Two 6003 bearings carry the end wheel of a robot's flipper on a 17 mm axle. Their outer rings lie against a shoulder 13.9 mm wide, with a bore of 31. Your part goes between the inner rings.

An M8 screw at the axle's end clamps wheel, inner rings and your part together with about 15 kN. After clamping, the bearings must still have a tenth of a millimetre of play along the axle, and nothing may rub on the shoulder or on the bearings' seals; the inner rings are 22.5 mm across. Water gets this far when the robot wades through puddles. 200 a year, please.

The play decides the length: 13.9 mm of shoulder plus a tenth makes 14. The outside is 22 mm, just under the inner rings' 22.5, so it bears on nearly their whole face and stays clear of the seals. The 17.2 mm bore slips over the axle.

The end faces are the weakest section, because their edges are broken by 0.3 mm. They keep π/4 × (21.4² − 17.8²) = 111 mm², so 15 kN makes 135 MPa. Stainless 303 bears that, doesn't rust and cuts freely. The piece is turned from bar. Both ends have to be parallel, or the clamp would tilt the bearings.

The part in build123d (millimetres):

```python
"""Tip spacer."""

from build123d import *

TIP_SPACER_L = 14


def outline(corners, plane=Plane.XY):
    """A polygon; a corner's third number is its radius."""
    points = [c[:2] for c in corners]
    clockwise = sum(a[0] * b[1] - a[1] * b[0] for a, b in zip(points, points[1:] + points[:1])) < 0
    with BuildSketch(plane) as sketch:
        Polygon(*(points[::-1] if clockwise else points), align=None)
        for x, y, *radius in corners:
            if radius:
                fillet(sketch.vertices().sort_by_distance((x, y, 0))[0], radius[0])
    return sketch.sketch


def half_section(*corners):
    """The section of a turned piece: (diameter, z) at each corner; a third number is its chamfer."""
    points, spots = [], [Vector(c[0] / 2, c[1]) for c in corners]
    for k, (corner, spot) in enumerate(zip(corners, spots)):
        neighbours = (spots[k - 1], spots[(k + 1) % len(spots)])
        points += [spot + (n - spot).normalized() * corner[2] for n in neighbours] if corner[2:] else [spot]
    return outline([(p.X, p.Y) for p in points], Plane.XZ)


outside = 22
bore = 17.2
length = TIP_SPACER_L
edge = 0.3

with BuildPart() as part:
    revolve(half_section((bore, 0, edge), (outside, 0, edge), (outside, length, edge), (bore, length, edge)), Axis.Z)

result = part.part
```
